Requirements for a small piece that keeps a slack lifting chain on its sheave. There are two sheaves on a forklift's ram, each under a sheet-steel hood.

Datum: the sheave's axis.

- The chain is 27 mm wide. Lying in its groove, its outer edge passes the top at 63.3 mm radius and its inner edge at 48.3 mm.
- The groove is 29.1 mm wide. It flares open from 55 mm radius to the rim at 59 mm.
- The hood's flat underside is 70.1 mm above the axis, 80 mm long in the chain's direction and 3 mm thick.
- A tight chain must run free. A slack one must not reach the flare.
- Indoors, with oil from the chain.
- 300 a year.

Under the bare hood a slack chain can rise 70.1 − 63.3 = 6.8 mm. Its inner edge then reaches 55.1 mm, where the groove flares and the chain can climb out. The guard has to fill most of that gap.

A 6 mm plate under the hood leaves 0.8 mm above the chain at the top. It is 27 mm wide, as wide as the chain, so it covers every link plate. It is 40 mm long; toward its ends the chain curves away and the gap grows to about 4 mm, so links enter without catching. The corners have a 3 mm radius.

A flat piece of S235 is enough, since a slack chain only taps it. It is laser-cut, welded to the hood and powder-coated with it, which saves screws that could fall into the sheave.

The part in OpenSCAD (millimetres):

```openscad
// Chain guard. Keeps a slack chain from jumping its sheave.
//
// Drawn from the middle of its underside, which lies 64.1 above the sheave's axis; x runs along that axis, y along the chain, z up to the hood.

$fn = 96;

CHAIN_W = 27;
GUARD_T = 6;
GUARD_L = 40;
CORNER_R = 3;

module rounded_rectangle(size, radius) {
    offset(r = radius)
        square([size.x - 2 * radius, size.y - 2 * radius], center = true);
}

linear_extrude(height = GUARD_T)
    rounded_rectangle([CHAIN_W, GUARD_L], CORNER_R);
```
